Rubber discs reach a machine in an upright acrylic tube, 16 mm outside, which is lowered through a window in the roof and lifted out again about every ten minutes. The window is 24 × 36 mm with 7.5 mm corners, in a 6 mm acrylic sheet. A part on the tube must fill this window while the machine runs and keep the tube upright. It has to leave through the window together with the tube. The foot of the tube is located elsewhere. The loads are only a hand's sideways push and about 100 g of discs. Build 40 a year.

The part has to pass the window and yet nearly close it, so its outline follows the opening with 1 mm of room all round: 22 × 34 mm with 6.5 mm corners.

It is 20 mm high in a 6 mm roof. Centred there, it reaches 7 mm above and below, so small errors in where it is glued on the tube don't take it out of the window. The same height gives the glue π × 16 × 20 = 1000 mm² on the tube.

The bore is 16.1 mm and leaves 2.95 mm of wall along the two long sides. I mill it from 6061, from both sides, then tumble it, because an operator handles it at every change and sharp edges would also scratch the acrylic. It is anodised.

CAD program (build123d, mm):

```python
"""Magazine collar."""

from functools import cache
from build123d import *

MAGAZINE_FOOT = (22, 34, 20)
MAGAZINE_CORNER = 6.5
MAGAZINE_TUBE = (16, 1.5, 725)  # outside, wall, length; 333 discs fill the tube and its foot
UP = (0, 0, 1)
HIGH = (Align.CENTER, Align.CENTER, Align.MAX)
CUT = Mode.SUBTRACT


def facing(point, way=UP):
    return Location(Plane(origin=point, z_dir=way))


def spots(points, z=0, way=UP):
    return [facing((x, y, z), way) for x, y in points]


def drill(d, depth, places):
    """Holes that go into the work from each place."""
    with Locations(*places):
        Cylinder(d / 2, depth, align=HIGH, mode=CUT)


def magazine_section(play=0):
    with BuildSketch() as section:
        RectangleRounded(MAGAZINE_FOOT[0] + play, MAGAZINE_FOOT[1] + play, MAGAZINE_CORNER + play / 2)
    return section.sketch


TUBE_SEAT = MAGAZINE_TUBE[0] + 0.1


@cache
def make_magazine_collar():
    """Fills the roof's window, and steadies the tube."""
    with BuildPart() as collar:
        extrude(magazine_section(), amount=MAGAZINE_FOOT[2] / 2, both=True)
        drill(TUBE_SEAT, MAGAZINE_FOOT[2], spots([(0, 0)], MAGAZINE_FOOT[2] / 2))
    return collar.part


result = make_magazine_collar()
```
